- This part is the fixed side of a powered exoskeleton hip: the thigh's drive reacts against it.
- Origin on the hip axis, y up, x toward the leg's upright turning axis, which lies at x = 14.
- Joint shaft: 17 mm, with a 5 mm key toward +y.
- A bevel wheel lies flat against one side, with a 60 mm hub face and four 5.5 mm holes at 22 mm radius, on the diagonals.
- Above, a fork with a 10.1 mm slot and its floor at y = 86 holds the part by two 6 mm shoulder screws, at x = 6.5 and 21.5, y = 80.
- The thigh's housing carries two 8 mm stop posts. They must be met when their centres reach (33, 57.2) and (−5, 65.8).
- Torque: 38 N m continuous, 76 N m peak.
- Four a year, for either leg.

The fork sets the thickness at 10 mm, and the two stop posts set the edges: with 4 mm of post radius they lie at x = 29 and x = −1. That makes a neck 30 mm wide, centred under the fork.

At the screw holes the remaining section sees about 74 MPa if the full 76 N m acts there. I mill the arm from 7075, whose harder edges also stand up better to the steel posts than a soft alloy would.

Round the shaft is a hub of 30 mm radius, matching the wheel's face. Four M5 threads take the wheel's screws, and a keyway ties arm and shaft together. Fillets of 12 mm lead from hub to neck.

The top ends at y = 85.5, half a millimetre short of the fork's floor, so the reamed holes alone locate it. Being flat, with every hole right through, the same arm is turned over for the other leg.

The model, in build123d:

```python
"""Hip arm. Hangs in the rotation shaft's fork; its two edges meet the stops."""

from collections import namedtuple
from math import cos, radians, sin
from build123d import *

Z = Vector(0, 0, 1)
UP = (Align.CENTER, Align.CENTER, Align.MIN)
PITCH = {3: 0.5, 4: 0.7, 5: 0.8, 6: 1, 8: 1.25}
KEYS, KEYWAY_R = {12: (4, 2.5, 1.8), 17: (5, 3, 2.3)}, 0.5
HIP_DROP, HIP_BACK = 95, 14  # the level above the hip axis from which FORK_FLOOR and FORK_BOLT_Z count, and the x of the leg's turning axis
FORK_FLOOR = -9
FORK_BOLTS = (-7.5, 7.5)
FORK_BOLT_Z = -15
FORK_BOLT_D = 6
SHAFT_D = 17
ARM_T = 10
ARM_HUB_R = 30
ARM_NECK = 30
WHEEL_SCREW_R = 22
Drilling = namedtuple("Drilling", "kind d at along depth blind sunk", defaults=(False, False))


def polar(r, angle):
    """The point at that angle from +y, toward +x."""
    return r * sin(radians(angle)), r * cos(radians(angle))


def tapped(m, points, along, depth, blind=False):
    return [Drilling("tap", m, Vector(p), along, depth, blind) for p in points]


def reamed(d, points, along, depth, blind=False):
    return [Drilling("ream", d, Vector(p), along, depth, blind) for p in points]


def pilot(hole):
    """Diameter and full depth of the drill that goes first."""
    if hole.kind == "tap":
        return round(hole.d - PITCH[hole.d] + 0.001, 1), hole.depth + 2 * PITCH[hole.d] * hole.blind
    if hole.kind == "ream":
        return round(hole.d - (0.2 if hole.d < 13 else 0.25), 2 if hole.d > 13 else 1), hole.depth + 0.5 * hole.blind
    return hole.d, hole.depth


def drill(holes):
    """Cuts the holes from the part being built; a blind one ends in the drill's point."""
    for hole in holes:
        d, depth = pilot(hole)
        with Locations(Plane(hole.at, z_dir=hole.along)):
            Cylinder(hole.d / 2, hole.depth, align=UP, mode=Mode.SUBTRACT)
            if hole.sunk:
                Cone(hole.sunk / 2, 0, hole.sunk / 2, align=UP, mode=Mode.SUBTRACT)
            if hole.blind:
                Cylinder(d / 2, depth, align=UP, mode=Mode.SUBTRACT)
                with Locations((0, 0, depth)):
                    Cone(d / 2, 0, 0.3 * d, align=UP, mode=Mode.SUBTRACT)


def keyway(d, z0, z1):
    """Cuts a hub's keyway toward +y."""
    width, _, deep = KEYS[d]
    with BuildSketch(Plane.XY.offset(z0), mode=Mode.PRIVATE) as slot:
        RectangleRounded(width, d / 2 + deep, KEYWAY_R, align=(Align.CENTER, Align.MIN))
    extrude(slot.sketch, z1 - z0, mode=Mode.SUBTRACT)


WHEEL_SCREWS = [polar(WHEEL_SCREW_R, a) for a in (45, 135, 225, 315)]
ARM_BORE = reamed(SHAFT_D, [(0, 0, ARM_T / 2)], -Z, ARM_T) + tapped(5, [(x, y, ARM_T / 2) for x, y in WHEEL_SCREWS], -Z, ARM_T)
HIP_ARM_HOLES = ARM_BORE + reamed(FORK_BOLT_D, [(HIP_BACK + y, HIP_DROP + FORK_BOLT_Z, ARM_T / 2) for y in FORK_BOLTS], -Z, ARM_T)

with BuildPart() as arm:
    with BuildSketch() as outline:
        Circle(ARM_HUB_R)
        with Locations((HIP_BACK, 0)):
            Rectangle(ARM_NECK, HIP_DROP + FORK_FLOOR - 0.5, align=(Align.CENTER, Align.MIN))
        fillet([v for v in outline.vertices() if 1 < v.Y < ARM_HUB_R + 1], 12)
        fillet(outline.vertices().group_by(Axis.Y)[-1], 1)
    extrude(amount=ARM_T / 2, both=True)
    drill(HIP_ARM_HOLES)
    keyway(SHAFT_D, -ARM_T, ARM_T)

result = arm.part
```
